- Three winding leads leave a servo motor's housing through a drilled hole. This piece keeps them off its edges.
- Hole: 10 mm across, through 7 mm of aluminium, from a flat outside face into a round bore.
- Leads: 1.8 mm across, side by side at 2.2 mm pitch.
- It is pushed in from outside and must stay put while the leads are drawn through.
- Outside, a gasket's edge lies 6.7 mm from the hole's centre on one side. The space above is open for 15 mm.
- Vibration; the winding close by reaches about 120 °C.
- The space outside is sealed, so the bush need not be watertight.
- 6,000 a year.

The bush must be soft enough to push in and still grip next to a winding at 120 °C. That is too hot for NBR to last, so it is moulded in silicone.

Its body is about 0.3 mm larger than the 10 mm hole and holds by its own squeeze. The last millimetre tapers to 9.7 mm to start it.

The three leads side by side take 2 × 2.2 + 1.8 = 6.2 mm, so a 7.5 mm bore passes them freely and leaves a wall of about 1.4 mm. The body is 7.5 mm long, so it covers the inner edge of a 7 mm wall as well.

A collar 13 mm across and 1.5 mm thick stops it at the outside face and covers that edge. It clears the gasket by 0.2 mm.

The part in CadQuery (millimetres):

```python
"""Lead bush. It keeps the phase leads off the edges of their hole."""

import cadquery as cq

LEAD_HOLE = 10
BUSH_GRIP, BUSH_BORE, BUSH_L, BUSH_COLLAR = 0.3, 7.5, 7.5, (13, 1.5)

r, bore, (collar, high) = (LEAD_HOLE + BUSH_GRIP) / 2, BUSH_BORE / 2, BUSH_COLLAR

# The half section, as (radius, z)
bush = (
    cq.Workplane("XZ")
    .polyline(
        [
            (bore + 0.2, high),
            (collar / 2 - 0.05, high),
            (collar / 2, 0),
            (r + 0.05, 0),
            (r - 0.05, 1 - BUSH_L),
            (r - 0.3, -BUSH_L),
            (bore, -BUSH_L),
        ]
    )
    .close()
    .revolve(360, (0, 0, 0), (0, 1, 0))
)

# Round the mouth of the bore and the rim of the collar
bush = bush.faces(">Z").edges(cq.selectors.RadiusNthSelector(0)).fillet(0.6)
bush = bush.faces(">Z").edges(cq.selectors.RadiusNthSelector(-1)).fillet(0.4)

result = bush
```
